- Lower half of the housing round a spraying drone's motor mount. It keeps spray and stones off the wiring.
- Datum: where the motor's shaft crosses the arm's axis; x outward, z up.
- Motor mount inside: x from -34 to 24, y within ±33, underside at z = -41 with M4 threads at x = ±16. The nozzle's bracket is screwed up through the bowl into the same threads.
- Upper half: meets the bowl at z = 18 along a circle of 69 mm radius, with a box 50 mm wide out to x = -78. It takes 2.9 mm tapping screws from below at y = ±60.
- Arm: 34 mm tube from the inboard side. Supply, motor, signal and valve leads leave below it, to a controller whose end is at x = -79.
- Two pods in four carry an aerial with an M6 stud, pointing down, at x = 40.
- One valve lead enters from below at x = -26, y = 13.
- Water must drain.
- 40,000 a year.

One bowl should serve all four arms, with or without an aerial. It is moulded in glass-filled nylon with 2 mm walls, stiff enough to be clamped between the motor mount and the nozzle's bracket.

The floor lies against the mount's underside, and two 4.5 mm holes pass the bracket's screws. From there the wall slopes up to the 69 mm circle of the joint.

Toward the arm the floor drops by 6 mm. That makes room under the tube for the leads, which leave with the tube through one notch, 34 mm wide at the bottom. The notch is open at the top, so the bowl goes on from below after the arm is wired.

A small flat land at x = 40 has a 6.4 mm hole. It takes the aerial's stud on two pods, and helps to drain the other two. Most water runs to the lower floor and out of the notch, whose sill is level with it at z = -47. A sill 1 mm higher would hold back a puddle of about 0.3 ml.

The joint's screws sit in deep wells, which let short screws reach the upper half. Ribs tie the wells to the outer wall. Their outer faces lean with the wall and end inside it, from y = ±65.5 at the foot to ±67.5 at the top. Almost upright faces would stop up to 0.4 mm short of it near the top, a slit too thin for the mould's steel, and poke 0.1 to 0.2 mm through it at the foot. The ribs start at z = -22, sunk in the wall. From z = -19 they would overhang a gap of about 0.5 mm beside each well, and hold the bowl in the mould.

CAD program (build123d, mm):

```python
"""Pod bowl."""

import math
from functools import cache
from build123d import *

ADD = Mode.ADD
CUT = Mode.SUBTRACT
UP = (0, 0, 1)
DOWN = (0, 0, -1)
SIDES, STANDING = (1, -1), (Align.CENTER, Align.CENTER, Align.MIN)
STALK_SCREW_X = 16
POD_R = 69
POD_SEAM = 18
POD_FLOOR = -43
POD_NOSE = -78
POD_WALL = 2
POD_SCREW_Y = 60
AERIAL_X, AERIAL_Z, VALVE_LEAD = 40, -42, (-26, 13)


def slope(angle):
    return math.tan(math.radians(angle))


def heading(place, way):
    return tuple((place * Pos(*way)).position - place.position)


def seat(point, way=UP):
    return Location(Plane(point, z_dir=way))


def rect(x0, x1, y0, y1):
    return [(x0, y0), (x1, y0), (x1, y1), (x0, y1)]


def inset(points, by):
    """An anticlockwise outline with its sides moved inward, all alike or each by its own amount."""
    by, moved = by if isinstance(by, list) else [by] * len(points), []
    for k, point in enumerate(points):
        p = Vector(point)
        a, b = (p - Vector(points[k - 1])).normalized(), (Vector(points[(k + 1) % len(points)]) - p).normalized()
        moved.append(tuple(p + (b * by[k - 1] - a * by[k]) / a.cross(b).Z)[:2])
    return moved


def outline(points, radii=0, by=0):
    """A sketch of an anticlockwise outline with round corners, moved inward by so much."""
    radii, corners = radii if isinstance(radii, list) else [radii] * len(points), [Vector(p) for p in (inset(points, by) if by else points)]
    edges, ends = [], []
    for k, (p, radius) in enumerate(zip(corners, radii)):
        a, b = (corners[k - 1] - p).normalized(), (corners[(k + 1) % len(corners)] - p).normalized()
        radius = radius and max(radius - by if b.cross(a).Z > 0 else radius + by, min(radius, 0.8))
        run = radius / slope(a.get_angle(b) / 2)
        ends.append((p + a * run, p + b * run))
        if radius:
            edges.append(Edge.make_tangent_arc(p + a * run, -a, p + b * run))
        edges.append(k)
    sides = [Edge.make_line(ends[e][1], ends[(e + 1) % len(ends)][0]) if isinstance(e, int) else e for e in edges]
    return Face(Wire(sides))


def prism(points, z0, z1, radii=0, on=Plane.XY, mode=ADD):
    extrude(on.offset(z0) * outline(points, radii), z1 - z0, dir=on.z_dir, mode=mode)


def drafted(points, levels, radii=0, on=Plane.XY, mode=ADD):
    """A wall through levels (height, inset)."""
    loft([on.offset(z) * outline(points, radii, by) for z, by in levels], ruled=True, mode=mode)


def turned(profile, at=Location(), radii=0, mode=ADD):
    revolve(at * (Plane.XZ * outline(profile, radii)), Axis(at.position, heading(at, UP)), mode=mode)


def boss(at, d, length, way=UP, draft=0, mode=ADD):
    with Locations(seat(at, way)):
        if draft:
            Cone(d / 2, d / 2 - length * slope(draft), length, align=STANDING, mode=mode)
        else:
            Cylinder(d / 2, length, align=STANDING, mode=mode)


def bore(at, d, depth, way=DOWN, draft=0):
    boss(at, d, depth, way, draft, CUT)


POD_NOTCH = [(-17, -47), (17, -47), (17.8, POD_SEAM + 1), (-17.8, POD_SEAM + 1)]  # its sill is level with the lower floor, to drain it


@cache
def bowl_form(wall):
    top = POD_SEAM + bool(wall)
    with BuildPart() as part:
        drafted(rect(POD_NOSE, -10, -25, 25), [(-52, 2 + wall), (top, wall)], 6)
        prism([(-90, -60), (0, -60), (0, POD_FLOOR + wall), (-38, POD_FLOOR + wall), (-70, -49 + wall), (-90, -49 + wall)], -30, 30, on=Plane.XZ, mode=CUT)
        turned([(0, POD_FLOOR + wall), (30 - wall / 4, POD_FLOOR + wall), (POD_R - 2.5 - wall, -24 + wall * 0.6), (POD_R - wall, top), (0, top)], radii=[0, 0, 8 - wall, 0, 0])
        boss((AERIAL_X, 0, AERIAL_Z + wall), 20 - 2 * wall, 16, UP, -3)
        for s in SIDES:
            boss((0, s * POD_SCREW_Y, POD_SEAM - POD_WALL + wall), 6.2 + 1.6 * wall, 60, DOWN, -0.7, CUT)
    return part.part


with BuildPart() as part:
    add(bowl_form(0))
    add(bowl_form(POD_WALL), mode=CUT)
    prism(POD_NOTCH, POD_NOSE - 1, POD_NOSE + 6, on=Plane.YZ, mode=CUT)
    bore((AERIAL_X, 0, AERIAL_Z), 6.4, POD_WALL, UP)  # takes the aerial's stud on two pods, and helps to drain the other two
    bore((*VALVE_LEAD, POD_FLOOR), 7, POD_WALL, UP)
    for s in SIDES:
        drafted(rect(-3.1, 3.1, 63.8, 65.5), [(-22, 0), (POD_SEAM - 1, [0, 0.4, -2, 0.4])], on=Plane(Rot(0, 0, 90 - 90 * s)))  # a rib from well to wall; its outer face leans with the wall
        bore((s * STALK_SCREW_X, 0, POD_FLOOR), 4.5, POD_WALL, UP)
        bore((0, s * POD_SCREW_Y, POD_SEAM), 3.2, POD_WALL)

result = part.part
```
